In a small camera gimbal, this bracket hangs on the roll motor and carries the pitch motor. Measure from the pitch axis at the pitch motor's seat. That motor, 17 mm across and 8 mm long, points sideways toward the camera; three M1.6 screws on a 9.6 mm circle hold it. The roll axis runs fore and aft, 7 mm toward the camera and level with the pitch axis. Its rotor face lies 15.5 mm behind, with the same screws. Two lugs behind that face limit roll and expect a 2.6 mm peg, 11.6 mm from the roll axis on the camera's side, reaching 7.6 mm back. Two fins on the camera limit pitch and expect a 2.2 mm peg from behind, 11.2 mm toward the camera and 6 mm up, its tip 7 mm behind the axis. Two 1.2 mm leads come through the roll motor's hollow shaft; one ends at the pitch motor, the other runs on through the pitch shaft. Motor and camera weigh about 19 g, and peak torque is 6 mN·m. 20,000 a year.

Any bending between the two motors shows up as shake in the picture, so stiffness decides. Aluminium is about thirty times as stiff as ABS, and an angle with 2.2 mm walls is enough. Die casting in A380 gives the angle and both pegs in one piece; milling it from bar at 20,000 a year would cost much more time.

The foot holds the pitch motor in a collar, 20 mm across and 2 mm high, which centres it and stiffens the foot. The upright is bolted to the roll rotor, and a tongue on it carries the roll peg. The pitch peg points forward from the upright. Beneath it, no part of the die could be drawn out of the gap between collar and upright, so a pad 2.5 mm high fills that gap. The 7.6 mm between pad and peg stay open, and need a slide that draws forward along the peg.

The foot and the outside of the collar have 2° of draft, the pegs 1.5°. The six screw holes are drilled to 1.8 mm afterwards, square to their faces. Three more holes pass the leads: on the roll axis, on the pitch axis and beside the motor. They are wide enough for silicone sleeves, which keep the metal's edges off the insulation.

CAD program (CadQuery, mm):

```python
"""Roll link, drawn from the pitch axis at the pitch motor's seat: x points back, y up and z toward the camera."""

import math
import cadquery as cq

PLAY = 0.1
PITCH_Y = -93.5
GIMBAL_MOTOR_D = 17
GIMBAL_MOTOR_H = 8
GIMBAL_SCREW_R = 4.8
LINK_T, LINK_HOLE_D, COLLAR_D, COLLAR_H = 2.2, 1.8, 20, 2
PITCH_SEAT_X, ROLL_SEAT_Y = -7, -70  # the faces that the stators are screwed to
ROLL_LINK = (ROLL_SEAT_Y - GIMBAL_MOTOR_H - PITCH_Y, -PITCH_SEAT_X)  # (reach, rise)
LINK_LEAD_R, CABLE_BUSH, LEAD_BUSH = 11.6, (3.6, 3), (2.6, 2)  # silicone sleeving lines the links' cable holes: for several leads, and for one
STOP_R, STOP_D, STOP_L = 11.6, 2.6, 7.6  # a peg on the link
PITCH_PEG = (4.2, 7, 6, 2.2)


def post(d, length, draft, at, way=(0, 0, 1)):
    """A round post of diameter d at its base, narrowing along its length; a negative draft widens it."""
    tip_r = d / 2 - length * math.tan(math.radians(draft))
    return cq.Workplane(obj=cq.Solid.makeCone(d / 2, tip_r, length, cq.Vector(*at), cq.Vector(*way)))


def link(reach, rise):
    """An angle: the foot carries one motor's stator in a collar, the upright hangs on the rotor of the motor before it."""
    w = GIMBAL_MOTOR_D / 2
    inner = reach - LINK_T
    stop_z = rise + STOP_R

    collar = post(COLLAR_D, LINK_T + COLLAR_H, 2, (0, 0, -LINK_T))
    foot = (
        cq.Workplane("XY", origin=((reach - 1) / 2, 0, -LINK_T))
        .rect(reach - 1, 2 * w + 1)
        .extrude(LINK_T, taper=2)
    )
    upright = (
        cq.Workplane("YZ", origin=(inner, 0, 0))
        .moveTo(-w - 0.7, -LINK_T)
        .lineTo(w + 0.7, -LINK_T)
        .lineTo(w, rise)
        .threePointArc((0, rise + w), (-w, rise))
        .close()
        .extrude(LINK_T)
    )
    # a tongue for the roll stop
    tongue = (
        cq.Workplane("YZ", origin=(inner, 0, 0))
        .polyline([(-6.5, rise + 5), (6.5, rise + 5), (1.2, stop_z + 1.8), (-1.2, stop_z + 1.8)])
        .close()
        .extrude(LINK_T)
    )
    body = collar.union(foot).union(upright.union(tongue))
    body = body.edges("|Y").edges(cq.selectors.NearestToPointSelector((inner, 0, 0))).fillet(1)

    body = body.union(post(STOP_D, STOP_L, 1.5, (reach, 0, stop_z), (1, 0, 0)))  # stop peg

    x, tip, y, d = PITCH_PEG
    body = body.union(post(d, inner - tip, 1.5, (inner, y, rise + x), (-1, 0, 0)))
    # under this peg, a pad fills the gap between collar and upright
    pad_x0, pad_x1 = tip - 0.3, reach - 1
    pad = (
        cq.Workplane("XY", origin=((pad_x0 + pad_x1) / 2, y, 0))
        .rect(pad_x1 - pad_x0, d + 0.4)
        .extrude(COLLAR_H + 0.5, taper=2)
    )
    body = body.union(pad)

    # the stator's pocket
    body = body.cut(post(GIMBAL_MOTOR_D + 0.2, COLLAR_H + 1, -4, (0, 0, 0)))

    # cable holes under the motor and beside it
    body = body.cut(post(CABLE_BUSH[0], LINK_T + 1.2, -2, (0, 0, -LINK_T)))
    body = body.cut(post(LEAD_BUSH[0], LINK_T + 1.2, -2, (max(reach - 6, LINK_LEAD_R), 0, -LINK_T)))

    # the leads' way through the upright, into the hollow shaft
    body = body.cut(post(CABLE_BUSH[0] + PLAY, LINK_T + 2, 1, (reach + 1, 0, rise), (-1, 0, 0)))

    # drilled screw holes: three for a stator on its foot, three for a rotor on its upright
    foot_holes = (
        cq.Workplane("XY", origin=(0, 0, -LINK_T))
        .polarArray(GIMBAL_SCREW_R, 0, 360, 3)
        .circle(LINK_HOLE_D / 2)
        .extrude(LINK_T)
    )
    upright_holes = (
        cq.Workplane("YZ", origin=(inner, 0, rise))
        .polarArray(GIMBAL_SCREW_R, 90, 360, 3)
        .circle(LINK_HOLE_D / 2)
        .extrude(LINK_T)
    )
    return body.cut(foot_holes).cut(upright_holes)


result = link(*ROLL_LINK)
```
